Behind the handle slot in a pool cleaner's side lies the pump's suction space. This part keeps the pump from drawing unfiltered water through the slot, and it guides the handle's sliding lock.

Heights are from the slot's axis, depths from the machine's middle plane.
- Side wall: inner face at depth 156; from 11 mm above the axis up it is thicker, with its face at 153.6 to 152.7. Round the slot it stands out as a bay, whose cheeks lie 48.3 mm to each side at 9 mm below the axis and 47.9 mm at the roof, 23.5 mm above the axis.
- Two windows in this wall, 4 mm high, 24 mm below the axis: inside they reach from 19.2 to 22.3 mm to each side, and from depth 158.2 outward to 23.6 mm, which leaves a step for a barb.
- Lock plate: 91 mm wide, depth 143 to 145.8, lowest edge 20.4 mm below the axis; it moves 6 mm down. It carries a button on top, with shoulders 36.4 mm wide from 17 mm above the axis. The room behind the button ends 29.5 mm above the axis, where it is 36.6 mm wide.
- Pivot stub, 12 mm: slides 37 mm to each side. Its flange, 21 mm, lies at depth 152.8 to 155.6. With the handle askew its end reaches in to depth 138.2.
- Two bosses for 3.9 mm screws from below, faces at height 23.1, 28 mm to each side, depth 129.
- Suction: up to 4 kPa.
- 60,000 a year, fitted by hand from inside.

A shallow tray with its rim against the side wall does both jobs, the first not fully. From 9 mm below the axis up the rim is cut back to depth 152.4, clear of the pivot's flange, and there the bay's cheeks and roof close round it. Suction pulls it inward with about 96 × 53 mm × 0.004 N/mm² = 20 N, so a 1.6 mm wall in ASA is enough.

The floor's inner face is at depth 142.6 and guides the lock plate with 0.4 mm of play. Along the pivot's path a trough goes deeper, to 137.8, because a pivot that stands askew reaches 138.2. Making only this strip deeper keeps the plate guided above and below it.

Two barbs snap into the wall's windows and hold the lower edge, where a screwdriver would hardly reach. Two 3 mm ears above take the screws in slots that are open along the mould's pull, so they need no slide. The tool parts at the rim, and its cavity reaches through two openings to the backs of the barbs, which saves slides.

The tray throttles the slot, but does not seal it. The two openings, 33 mm² together, a gap of about 0.4 mm along its 300 mm edge, 120 mm², and the notches in its ends, of which the cheeks leave about 30 mm² each uncovered, let 0.6 × 213 mm² × 2.8 m/s = 0.36 l/s past at 4 kPa. That is about 1.3 m³/h beside the 17 m³/h that the pump moves on clean filters, and the filters catch its dirt on a later pass.

The tongue behind the button is 36 mm wide. Its room narrows to 36.6 mm at the top, which leaves 0.3 mm on each side; a tongue of 36.8 mm would jam there by 0.2 mm.

The model, in CadQuery:

```python
"""Latch tray. Guides the handle latch and shuts the handle slot off from the pump's suction. Its barbs show in the side wall's two square windows.
Y is the depth from the machine's middle plane. Z is up, and the slot's axis lies at Z = 199."""

import math
import cadquery as cq

DRAFT, FINE, SHUT = 1.0, 0.6, 4  # degrees: usual, on deep or fitting walls, and at edges along which the mould's halves shut on each other
WALL = 3.0
CLEAR = 4.4
HANDLE_Z = 199
SIDE_Y = 160
BARB_X = 21
BARB_Z = 175
COMB_Y0, COMB_Y1, TRAY_SCREW, TRAY_Z0, TRAY_Z1, TRAY_RIM, TRAY_WALL = 143, 145.8, (28, 129), 169.6, 222.2, 155.8, 1.6
BUTTON_Z = 231
BACK = COMB_Y0 - 2


def tan(degrees):
    return math.tan(math.radians(degrees))


def pad(x0, x1, z0, z1, y0, y1, draft=DRAFT):
    """A block that narrows from y0 down to y1 by its draft."""
    plane = cq.Workplane("XZ", origin=((x0 + x1) / 2, y0, (z0 + z1) / 2))
    return plane.rect(x1 - x0, z1 - z0).extrude(y0 - y1, taper=draft)


def opening(x0, x1, z0, z1, y):
    """A block that widens from y out to the side wall."""
    wider = (SIDE_Y - y) * tan(SHUT)
    return pad(x0 - wider, x1 + wider, z0 - wider, z1 + wider, SIDE_Y, y, SHUT)


def ends(solid):
    return solid.mirror("YZ", union=True)


def tray_form(under):
    """The latch tray's outside, or what lies under it by so much."""
    lean = (48 - 47.5) / (TRAY_Z1 - TRAY_Z0)
    z0, z1 = TRAY_Z0 + under, TRAY_Z1 - under
    x0, x1 = (48 - lean * (z - TRAY_Z0) - under * math.hypot(1, lean) for z in (z0, z1))
    outline = (
        cq.Sketch()
        .polygon([(x0, z0), (x1, z1), (-x1, z1), (-x0, z0), (x0, z0)])
        .vertices(">Y")
        .fillet(5.7 - under)
    )
    rim = TRAY_RIM + bool(under)
    return cq.Workplane("XZ", origin=(0, rim, 0)).placeSketch(outline).extrude(rim - BACK - under, taper=FINE)


def trough_form(under):
    """The trough for the pivot's end, or what lies under it by so much."""
    outline = cq.Sketch().rect(88 - 2 * under, 18 - 2 * under).vertices().fillet(8 - under)
    return (
        cq.Workplane("XZ", origin=(0, BACK + 0.5 + under, HANDLE_Z))
        .placeSketch(outline)
        .extrude(BACK + 0.5 - 136.2, taper=DRAFT)
    )


def barb_form(plan):
    """A barb's arm or its window, whose upper and lower faces lean 3 degrees."""
    h0, h1 = (1.8 + (SIDE_Y - 1.8 - y) * tan(3) for y in (120, SIDE_Y))
    wedge = (
        cq.Workplane("YZ", origin=(BARB_X, 0, BARB_Z))
        .polyline([(120, -h0), (SIDE_Y, -h1), (SIDE_Y, h1), (120, h0)])
        .close()
        .extrude(10, both=True)
    )
    return (
        cq.Workplane("XY", origin=(BARB_X, 0, BARB_Z))
        .polyline(plan)
        .close()
        .extrude(10, both=True)
        .intersect(wedge)
    )


x, y = TRAY_SCREW

outside = (
    tray_form(0)
    .union(trough_form(0))
    .edges(cq.selectors.BoxSelector((-45, BACK - 0.1, HANDLE_Z - 10), (45, BACK + 0.1, HANDLE_Z + 10)))
    .fillet(TRAY_WALL / 2)
    .faces("<Y")
    .edges()
    .fillet(1.5 * TRAY_WALL)
)

# the floor's edges and the two lower corners
inside = (
    tray_form(TRAY_WALL)
    .edges()
    .filter(lambda e: e.Center().y < COMB_Y0 or (e.Center().y < TRAY_RIM and e.Center().z < TRAY_Z0 + 4))
    .fillet(TRAY_WALL / 2)
    .union(trough_form(TRAY_WALL).faces("<Y").edges().fillet(TRAY_WALL / 2))
)

tray = outside.cut(inside)

# the tray's rim is cut down for the pivot's flange, the thicker wall above it and the button
tray = tray.cut(opening(-60, 60, HANDLE_Z - 9, TRAY_Z1 + 60, 152.4))
tray = tray.cut(opening(-18.5, 18.5, 215, TRAY_Z1 + 60, COMB_Y0 - 0.4))

# room in the tray's ends for the flange of a pivot that stands askew
tray = tray.cut(ends(opening(45, 50, HANDLE_Z - 6, HANDLE_Z + 6, COMB_Y1 + 0.3)))

arm = barb_form([
    (-1.3, COMB_Y0 - 1),
    (1.8, COMB_Y0 - 1),
    (1.8, SIDE_Y - 1.8),
    (0.6, SIDE_Y - 0.2),
    (-1, SIDE_Y - 0.2),
    (-1.1, SIDE_Y - 1.8),
])
tray = tray.union(pad(-18, 18, TRAY_Z1 - 2, BUTTON_Z - 2.8, COMB_Y0 - 0.4, COMB_Y0 - 2))  # the tongue's room narrows to 36.6 at the top
tray = tray.union(ends(arm))
tray = tray.union(ends(pad(x - 6, x + 6, TRAY_Z1 - WALL, TRAY_Z1, COMB_Y0 - 1.9, y - 4.5, FINE)))

# where steel reaches through the tray to the backs of its barbs
window = barb_form([(0.7, 120), (5.4, 120), (3.2, SIDE_Y - 1.8), (1.1, SIDE_Y - 1.8)])
tray = tray.cut(ends(window))

screw_slot = (
    cq.Sketch()
    .polygon([
        (x - CLEAR / 2 - 0.1, y - 6),
        (x + CLEAR / 2 + 0.1, y - 6),
        (x + CLEAR / 2, y + CLEAR / 2),
        (x - CLEAR / 2, y + CLEAR / 2),
        (x - CLEAR / 2 - 0.1, y - 6),
    ])
    .vertices(">Y")
    .fillet(2.1)
)
tray = tray.cut(ends(cq.Workplane("XY", origin=(0, 0, 215)).placeSketch(screw_slot).extrude(10)))

result = tray
```
